The curved front shield of a robot, 2 mm aluminium with an inner radius of 248 mm about an upright axis, is held near its top and needs a second hold lower down. Take that axis as datum. A frame beam runs across the robot, from 12 mm ahead of the axis to 18 mm behind it. In its underside are three M5 threads, 3 mm behind the axis, in the middle and 150 mm to each side. The hold goes directly under it. A loudspeaker's mounting ring, behind the shield, reaches back to 224 mm ahead of the axis and is 55 mm wide at this height. People may lean on the shield with 200 N. It is outdoors and shaken by tracks; 20 a year.

A push on the shield acts straight back toward the beam, so a level plate carries it along its own plane and can be thin. I use 2 mm 5052-H32, the shield's kind of metal, cut by laser and welded in; the two are then coated together.

The front edge follows the 248 mm radius for 64 degrees to each side, so it also keeps the shield round. The back reaches under the beam, 170 mm to each side, with three 5.5 mm holes for the screws.

A notch 72 mm wide clears the speaker's ring, with 2 mm behind it and 8 mm at each side. The shield is not welded there, so the load goes round through both flanks.

The middle is cut out, which saves about 0.24 kg. A 15 mm strip remains behind the notch and about 43 mm along the beam. The inner corners are rounded to 15 mm.

CAD program (build123d, mm):

```python
"""Shield rib. The shield's upright axis stands at x = 0, y = -233 (NOSE_Y); -y is ahead, and the plate's underside lies on z = 0."""

import math
from build123d import *

PORTAL = 30
PORTAL_Y = -230
NOSE_Y, NOSE_R, NOSE_ANGLE, SKIN = -233, 250, 67, 2
BEZEL_Y = -492
BACKING_Y = BEZEL_Y + 35  # rear of the ring inside the shield
RIB_SCREWS = (-150, 0, 150)
BODY_FRONT = -307
SIDES = (1, -1)
CLEAR = {3: 3.4, 4: 4.5, 5: 5.5, 6: 6.6, 8: 9, 10: 11}


def polar(r, degrees):
    return r * math.cos(math.radians(degrees)), r * math.sin(math.radians(degrees))


def mirrored(half):
    """A whole outline from its right half."""
    return [*half, *[(-p[0], *p[1:]) for p in reversed(half)]]


def outward(degrees):
    """Level direction, so many degrees from straight ahead toward +x."""
    return Vector(*polar(1, degrees - 90))


def on_nose(degrees, z, r=NOSE_R):
    return Vector(0, NOSE_Y, z) + outward(degrees) * r


def profile(plane, points):
    """A closed outline; a third number rounds that corner."""
    if sum(a[0] * b[1] - b[0] * a[1] for a, b in zip(points, [*points[1:], points[0]])) < 0:
        points = points[::-1]
    with BuildSketch(plane) as sketch:
        Polygon(*[p[:2] for p in points], align=None)
        for p in points:
            if len(p) > 2 and p[2]:
                fillet(sketch.vertices().sort_by_distance((p[0], p[1], 0))[0], p[2])
    return sketch.sketch


def oblong(plane, w, h, r=0, at=(0, 0)):
    return profile(plane, [(at[0] + a * w / 2, at[1] + b * h / 2, r) for a, b in ((1, 1), (-1, 1), (-1, -1), (1, -1))])


def rounds(plane, d, points=((0, 0),), bore=0):
    with BuildSketch(plane) as sketch:
        with Locations(*points):
            Circle(d / 2)
            if bore:
                Circle(bore / 2, mode=Mode.SUBTRACT)
    return sketch.sketch


def pierce(plane, d, depth, points):
    extrude(rounds(plane, d, points), amount=depth, mode=Mode.SUBTRACT)


def nose_plan(plane, r, rear):
    """A plate that follows the nose at radius r; rear is the right half of its other edges."""
    with BuildSketch(plane) as plan:
        with BuildLine():
            ends = [tuple(on_nose(s * (NOSE_ANGLE - 3), 0, r))[:2] for s in SIDES]
            ThreePointArc(ends[0], (0, NOSE_Y - r), ends[1])
            Polyline(ends[0], (ends[0][0], rear[0][1]), *mirrored(rear), (ends[1][0], rear[0][1]), ends[1])
        make_face()
    return plan.sketch


with BuildPart() as rib:
    extrude(nose_plan(Plane.XY, NOSE_R - SKIN, [(170, BODY_FRONT - 10), (170, PORTAL_Y + PORTAL / 2 - 2)]), amount=SKIN)
    extrude(profile(Plane.XY, mirrored([(135, PORTAL_Y - 30, 15), (135, -390, 15), (60, -440, 15)])), amount=SKIN, mode=Mode.SUBTRACT)
    extrude(oblong(Plane.XY, 72, 40, 3, (0, BACKING_Y - 18)), amount=SKIN, mode=Mode.SUBTRACT)  # clears the speaker's ring
    pierce(Plane.XY, CLEAR[5], SKIN, [(x, PORTAL_Y) for x in RIB_SCREWS])

result = rib.part
```
